A mower deck has two round bowls side by side under one flat top plate. This wall encloses the left blade. Heights count down from the plate's underside, angles anticlockwise from above, starting at the direction of the other bowl.

- The plate's edge is an arc of 197 mm radius about the blade's axis. The other bowl has the same radius, 367 mm away, and the bowls open into each other.
- The blade's corners sweep 364 mm diameter, 73 mm down; its screw heads reach 81 mm. The wall must hide both from the side.
- Clippings may leave only between 222 and 268 degrees, under the machine.
- At the lowest cut the plate is 122 mm above the ground; keep 25 mm clear of it.
- A support roller's arm joins the outside at 163 degrees.
- Wet grass, stones, hands when cleaning. 200 a year.

A round wall with one opening suits a laser-cut strip that is then rolled, so it needs no press tool. I use 1.5 mm S235, which rolls and welds easily to the plate.

The outside radius is 197 mm, flush with the plate, and leaves nearly 14 mm beyond the blade's corners. The two circles cross where cos a = 183.4 / 197, at 21.4 degrees. The wall therefore stops 21.4 degrees either side of the line to the other bowl and meets its neighbour there.

It is 85 mm deep: 12 mm below the blade, 4 mm below the screw heads, and still 37 mm above the ground at the lowest cut.

The outlet runs from 222.6 to 267.6 degrees and 50 mm up from the lower rim. The 35 mm band above it keeps the wall in one piece. The wall stays whole at 163 degrees, where the roller's arm is welded.

Laser-cut edges are sharp and would cut a hand that cleans the deck. The lower rim and the outlet are therefore broken by 0.3 mm on both faces, while the strip is still flat.

CAD program (FreeCAD, mm):

```python
"""Left deck skirt."""

import math

import FreeCAD as App
import Part
from FreeCAD import Vector


def slope(a, b):
    return math.degrees(math.atan2(b[1] - a[1], b[0] - a[0]))


BLADES = [(500, -175), (390, 175)]
DECK_R = 197
SKIRT_T = 1.5
SKIRT_HEIGHT = 85
EDGE_BREAK = 0.3  # on the cut edges that a hand meets
SKIRT_MOUTH = math.degrees(math.acos(math.dist(*BLADES) / 2 / DECK_R)) + 0.02
OUTLETS, OUTLET_HEIGHT = [(135, 180), (150, 195)], 50  # right and left bowl, anticlockwise from the machine's forward direction; the clippings leave here, under the machine


def sector(r, z0, z1, start, end):
    """Slice of a cylinder about Z, from angle start anticlockwise to angle end."""
    solid = Part.makeCylinder(r, z1 - z0, Vector(0, 0, z0), Vector(0, 0, 1), end - start)
    return solid.rotated(Vector(0, 0, 0), Vector(0, 0, 1), start)


def skirt_outlet(k):
    """Where the outlet of bowl k starts and ends, counted from the way to the other bowl."""
    return [(angle - slope(BLADES[k], BLADES[1 - k])) % 360 for angle in OUTLETS[k]]


k = 1

skirt = sector(DECK_R, -SKIRT_HEIGHT, 0, SKIRT_MOUTH, 360 - SKIRT_MOUTH)
skirt = skirt.cut(Part.makeCylinder(DECK_R - SKIRT_T, SKIRT_HEIGHT + 2, Vector(0, 0, -SKIRT_HEIGHT - 1)))
skirt = skirt.cut(sector(DECK_R + 1, -SKIRT_HEIGHT - 1, OUTLET_HEIGHT - SKIRT_HEIGHT, *skirt_outlet(k)))

# Lower rim and outlet, on both faces; the edges that reach the top plate are welded
skirt = skirt.makeChamfer(EDGE_BREAK, [e for e in skirt.Edges if e.Length > 2 * SKIRT_T and e.BoundBox.ZMax < -1])

result = skirt
Part.show(result)
```
